- Keeps a small wall-climbing robot from tipping in against the wall at its lower end, and slides on carpet as the robot rocks and climbs.
- Datum: the tail pivot, on the front face of the crossbar; x across, y up.
- Fixes to the front of the crossbar, a plate 311 wide that spans y = −7 to 37. Tapped M3 holes at x = ±133 and ±149, y = −1 and 31.
- The carpet's surface lies 5 mm behind that front face.
- The robot hangs from points at y = 54. It weighs 6.2 N, with its centre of mass up to 30 mm off the wall.
- The body rocks up to 40° to either side; contact must stay underneath it.
- A tail swings across, up to 78° either side of straight down, 3 mm in front of the datum face.
- Overall width under 550 mm. Every gram counts.
- Five a year.

The push on the wall is small: 6.2 N × 30 / (54 + 112) = 1.1 N with contact 112 mm below the pivot. Stiffness at low weight matters more than strength, so I use 1.5 mm aluminium sheet, laser-cut and bent. Its alloys are all about equally stiff; I take 7075-T6 because it yields at nearly twice the stress of 6061-T6, so a knock is less likely to leave the thin truss bent.

The foot is an arc of 330 mm outer radius and 25 mm width, running 45.4° to each side. At 40° of rock some of it is still the lowest point. Twenty-nine triangular windows, alternately turned, leave a light truss.

Two necks rise to 29 mm wide tabs with four screw holes each. The tabs lie on the crossbar's front and the band 5 mm further back, so each neck has a 20° joggle. Its bends have a 6 mm inside radius, four times the sheet, because this hard temper cracks over a sharp edge. Both ends of the band turn up 40° with rounded corners, so they ride over the pile instead of catching. Overall width is 480 mm.

The laser leaves sharp edges, which would snag the pile and cut a hand. So all cut edges are broken 0.3 mm on both faces, windows included. This is milled while the blank is still flat, with a pointed 90° cutter that reaches into the windows' 1 mm corners. The solid shows the edges plain, so the order states the break in words.

CAD program (CadQuery, mm):

```python
"""Stabilizer.

x and y run from the tail pivot; z = 0 is the carpet's surface, 5 behind the crossbar's front face, and z points away from the wall.
All cut edges are broken 0.3 on both faces before bending, for the hand and the carpet's pile; the solid shows them plain.
"""

import math
import cadquery as cq

SIDES = (-1, 1)
M3_CLEAR = 3.4
BAR_L = 311
BAR_H = 44
BAR_Y = 15
HOLE_FIRST, HOLE_PITCH, HOLE_COUNT = 69, 16, 6  # the crossbar's columns of tapped holes on each side; the tabs use the outer two
HOLE_X = [HOLE_FIRST + k * HOLE_PITCH for k in range(HOLE_COUNT)]
HOLE_Y = [BAR_Y + s * HOLE_PITCH for s in SIDES]
STAB_T, STAB_R, STAB_BAND, STAB_CENTRE = 1.5, 330, 25, 218
STAB_MID = STAB_R - STAB_BAND / 2
STAB_END_ANGLE = 45.4
STAB_DROP = 5  # the band slides on the wall, behind the crossbar
WINDOW_COUNT, WINDOW_STEP = 29, 3
WINDOW_BASE, WINDOW_HIGH, WINDOW_RAIL, WINDOW_R = 23, 21, 2.8, 1
TAB_W, TAB_R, TAB_FOOT = 29, 1.5, -7.5
NECK_ANGLE, NECK_R = 17, 9
JOG_TOP, JOG_ANGLE, JOG_R = -12, 20, 6
JOG_FOOT = JOG_TOP - STAB_DROP / math.tan(math.radians(JOG_ANGLE))
JOG_HALF = 168
SKI_R, SKI_ANGLE, SKI_L, SKI_CORNER = 6, 40, 8, 7  # each end is one straight bend, not a dish


def corners(body, direction, *spots):
    """The edges of a body along a direction that lie nearest to the spots."""
    edges = body.edges(direction)
    return body.newObject([edges.edges(cq.selectors.NearestToPointSelector(spot)).val() for spot in spots])


def both(*spots):
    return [(s * x, y) for x, y in spots for s in SIDES]


TAB_SCREWS = both(*[(x, y) for x in HOLE_X[-2:] for y in HOLE_Y])  # their tips run out one pitch, 1.5 short of the wall
SKI_ROOT = (STAB_MID * math.sin(math.radians(STAB_END_ANGLE)), STAB_CENTRE - STAB_MID * math.cos(math.radians(STAB_END_ANGLE)))


def stabilizer_outline(stretch=0):
    """Band, necks and tabs without the ski tips; stretch is the length that the joggle takes up."""
    depth = 2 * STAB_DROP
    outer, inner, top = BAR_L / 2, BAR_L / 2 - TAB_W, BAR_Y + BAR_H / 2 + stretch
    foot, slope = TAB_FOOT + stretch, math.tan(math.radians(NECK_ANGLE))
    sunk = [(x + slope * (TAB_FOOT - y), y) for x, y in ((outer, -45), (inner, -62))]

    reach = 2 * STAB_R
    half = reach * math.tan(math.radians(STAB_END_ANGLE))
    sector = (
        cq.Workplane("XY")
        .polyline([(0, STAB_CENTRE), (-half, STAB_CENTRE - reach), (half, STAB_CENTRE - reach)])
        .close()
        .extrude(depth, both=True)
    )
    plate = (
        cq.Workplane("XY", origin=(0, STAB_CENTRE, 0))
        .circle(STAB_R)
        .circle(STAB_R - STAB_BAND)
        .extrude(depth, both=True)
        .intersect(sector)
    )
    for s in SIDES:
        tab = [(s * x, y) for x, y in ((outer, top), (inner, top), (inner, foot), sunk[1], sunk[0], (outer, foot))]
        plate = plate.union(cq.Workplane("XY").polyline(tab).close().extrude(depth, both=True))
    plate = corners(plate, "|Z", *[(x, y, 0) for x, y in both(*sunk)]).fillet(NECK_R)
    plate = corners(plate, "|Z", *[(x, y, 0) for x, y in both((outer, top), (inner, top))]).fillet(TAB_R)

    window = (
        cq.Workplane("XY")
        .polyline([(-WINDOW_BASE / 2, 0), (WINDOW_BASE / 2, 0), (0, WINDOW_HIGH)])
        .close()
        .extrude(depth, both=True)
        .edges("|Z")
        .fillet(WINDOW_R)
    )
    for k in range(WINDOW_COUNT):
        base = STAB_R - WINDOW_RAIL if k % 2 else STAB_R - STAB_BAND + WINDOW_RAIL
        plate = plate.cut(
            window.rotate((0, 0, 0), (0, 0, 1), 0 if k % 2 else 180)
            .translate((0, STAB_CENTRE - base, 0))
            .rotate((0, STAB_CENTRE, 0), (0, STAB_CENTRE, 1), (k - WINDOW_COUNT // 2) * WINDOW_STEP)
        )

    screws = (
        cq.Workplane("XY")
        .pushPoints([(x, y + stretch) for x, y in TAB_SCREWS])
        .circle(M3_CLEAR / 2)
        .extrude(depth, both=True)
    )
    return plate.cut(screws)


def ski_tip():
    """A turned-up end; it leaves the band along +x."""
    axis_z = SKI_R + STAB_T
    bend = (
        cq.Workplane("YZ")
        .center(0, STAB_T / 2)
        .rect(STAB_BAND, STAB_T)
        .revolve(SKI_ANGLE, (0, axis_z - STAB_T / 2, 0), (-1, axis_z - STAB_T / 2, 0))
    )
    flange = (
        cq.Workplane("XY")
        .box(SKI_L, STAB_BAND, STAB_T, centered=(False, True, False))
        .edges("|Z and >X")
        .fillet(SKI_CORNER)
        .rotate((0, 0, axis_z), (0, -1, axis_z), SKI_ANGLE)
    )
    return bend.union(flange)


outline, tip = stabilizer_outline(), ski_tip()
lag = STAB_T * math.tan(math.radians(JOG_ANGLE / 2))

back = [(-STAB_R, 0), (JOG_FOOT, 0), (JOG_TOP, STAB_DROP), (BAR_H, STAB_DROP)]
front = [(y - lag, z + STAB_T) for y, z in back]
form = cq.Workplane("YZ").polyline(back + front[::-1]).close().extrude(JOG_HALF, both=True)
form = corners(form, "|X", (0, *back[1]), (0, *front[2])).fillet(JOG_R + STAB_T)
form = corners(form, "|X", (0, *back[2]), (0, *front[1])).fillet(JOG_R)
form = form.union(
    cq.Workplane("XY")
    .pushPoints(both((JOG_HALF + STAB_R / 2, 0)))
    .box(STAB_R, STAB_R, STAB_T, centered=(True, True, False))
)

stabilizer = outline.intersect(form)
for s in SIDES:
    stabilizer = stabilizer.union(
        tip.rotate((0, 0, 0), (0, 0, 1), 90 - s * (90 - STAB_END_ANGLE)).translate((s * SKI_ROOT[0], SKI_ROOT[1], 0))
    )

result = stabilizer
```
